Seen from the front, a small tracked vehicle needs a trim along the left edge of its flat deck that holds the deck down and covers the gap to the moving belt. Measure from the vehicle's centreline and the deck's top. The 3 mm deck ends 100 mm out. Three plates, 6 mm thick and reaching 92 mm out, lie on it and must be clamped too. M5 threads wait under the deck, 85.5 mm out, at 198, 130.5 and 73.5 mm ahead of the body's middle and 198 mm behind it; the plates can pull up with 0.5 kN at a screw. The belt starts 110.5 mm out, its tread 57 mm below the deck. End plates 452.4 mm apart close the trim's ends; they reach 137 mm out, 11 mm above the deck and 20.5 mm below it. It lives outdoors and gets knocked. We need 400 a year.

The section is the same from end to end and has to clamp, locate and cover at once, so I extrude it in 6063-T6, saw it to 452 mm, drill it in a jig and powder coat it. That leaves 0.2 mm at each end plate.

A shoulder rests on the deck's edge from 92.5 mm outward. Above it a lip 3.5 mm thick reaches in to 80 mm, exactly 6 mm over the deck, so it bears on the plates. At every screw a plate lies under the lip, which is squeezed there and not bent. A 3 mm leg hangs 12 mm down outside the deck's edge and sets the wing sideways.

The outer skin is 3 mm thick and curves out to 136 mm, which covers the belt's inner 25.5 mm. Its edge turns down to 19 mm below the deck and stays 38 mm above the tread. Seven shallow flutes run along the curve. Four 5.5 mm holes take the screws.

The model, in FreeCAD:

```python
"""Left wing, in its place on the vehicle: x = 0 is the centreline, y = 0 the body's middle and z = 193 the deck's top; the front is toward -y and this wing lies toward -x."""

import math
import FreeCAD as App
import Part
from FreeCAD import Vector

CLEAR = {3: 3.4, 4: 4.5, 5: 5.5, 6: 6.6, 8: 9.0}
BODY_X = 100
WALL_TOP = 190
DECK_T = 3
PLATE_T = 6
DECK_Z = WALL_TOP + DECK_T
PLATE_Z, PLATE_W = DECK_Z + PLATE_T, 184
WING_X, WING_TIP_X, WING_TIP_Z, WING_T, WING_L = 80, 136, 174, 3, 452
WING_CENTRE, WING_R, LIP_T, WING_LEG_Z = (84, 126), 76.5, 3.5, 181
FLUTES, FIRST_FLUTE, FLUTE_STEP, FLUTE_W, FLUTE_DEPTH = 7, 17, 3.6, 1.6, 0.8  # first and step in degrees
DECK_SCREW_X, HANDLE_Y, SOCKET_Y, SOCKET_SCREW_OFFSET = 85.5, 198, -102, 28.5
DECK_SCREW_YS = (-HANDLE_Y, SOCKET_Y - SOCKET_SCREW_OFFSET, SOCKET_Y + SOCKET_SCREW_OFFSET, HANDLE_Y)


def on_wing(x, r):
    return x, WING_CENTRE[1] + math.sqrt(r ** 2 - (x - WING_CENTRE[0]) ** 2)


def wing_profile():
    top, slot, leg, hem = PLATE_Z + LIP_T, PLATE_W / 2 + 0.5, BODY_X + 0.3, WING_TIP_X - WING_T
    under = WING_R - WING_T

    def points(*xz):
        return [Vector(x, -WING_L / 2, z) for x, z in xz]

    inner = Part.makePolygon(points(
        on_wing(leg + WING_T, under), (leg + WING_T, WING_LEG_Z), (leg, WING_LEG_Z), (leg, DECK_Z), (slot, DECK_Z),
        (slot, PLATE_Z), (WING_X, PLATE_Z), (WING_X, top), (slot - 1, top), on_wing(slot + 2, WING_R)))
    outer_arc = Part.Arc(*points(on_wing(slot + 2, WING_R), on_wing(115, WING_R), on_wing(WING_TIP_X, WING_R)))
    tip = Part.makePolygon(points(
        on_wing(WING_TIP_X, WING_R), (WING_TIP_X, WING_TIP_Z), (hem, WING_TIP_Z), on_wing(hem, under)))
    under_arc = Part.Arc(*points(on_wing(hem, under), on_wing(115, under), on_wing(leg + WING_T, under)))
    wire = Part.Wire(inner.Edges + [outer_arc.toShape()] + tip.Edges + [under_arc.toShape()])
    wing = Part.Face(wire).extrude(Vector(0, WING_L, 0))

    # long edges to round: the lip, its corner at the plate, the tip and both ends of the under arc
    corners = [Vector(x, 0, z) for x, z in (
        (WING_X, PLATE_Z), (WING_X, top), (slot, PLATE_Z), (WING_TIP_X, WING_TIP_Z), (hem, WING_TIP_Z),
        on_wing(hem, under), on_wing(leg + WING_T, under))]
    edges = [e for e in wing.Edges if any((e.CenterOfMass - c).Length < 0.01 for c in corners)]
    return wing.makeFillet(1, edges)


def make_flutes():
    centre = Vector(WING_CENTRE[0], 0, WING_CENTRE[1])
    corner = centre + Vector(-FLUTE_W / 2, -WING_L / 2, WING_R - FLUTE_DEPTH)
    flute = Part.makeBox(FLUTE_W, WING_L, 2 * FLUTE_DEPTH, corner)
    flute = flute.makeFillet(0.5, [e for e in flute.Edges if abs(e.Length - WING_L) < 0.01])
    return [flute.rotated(centre, Vector(0, 1, 0), FIRST_FLUTE + i * FLUTE_STEP) for i in range(FLUTES)]


def make_right_wing():
    holes = [Part.makeCylinder(CLEAR[5] / 2, 3 * LIP_T, Vector(DECK_SCREW_X, y, PLATE_Z - LIP_T))
             for y in DECK_SCREW_YS]
    return wing_profile().cut(make_flutes() + holes)


wing = make_right_wing().mirror(Vector(0, 0, 0), Vector(1, 0, 0))

result = wing
Part.show(result)
```
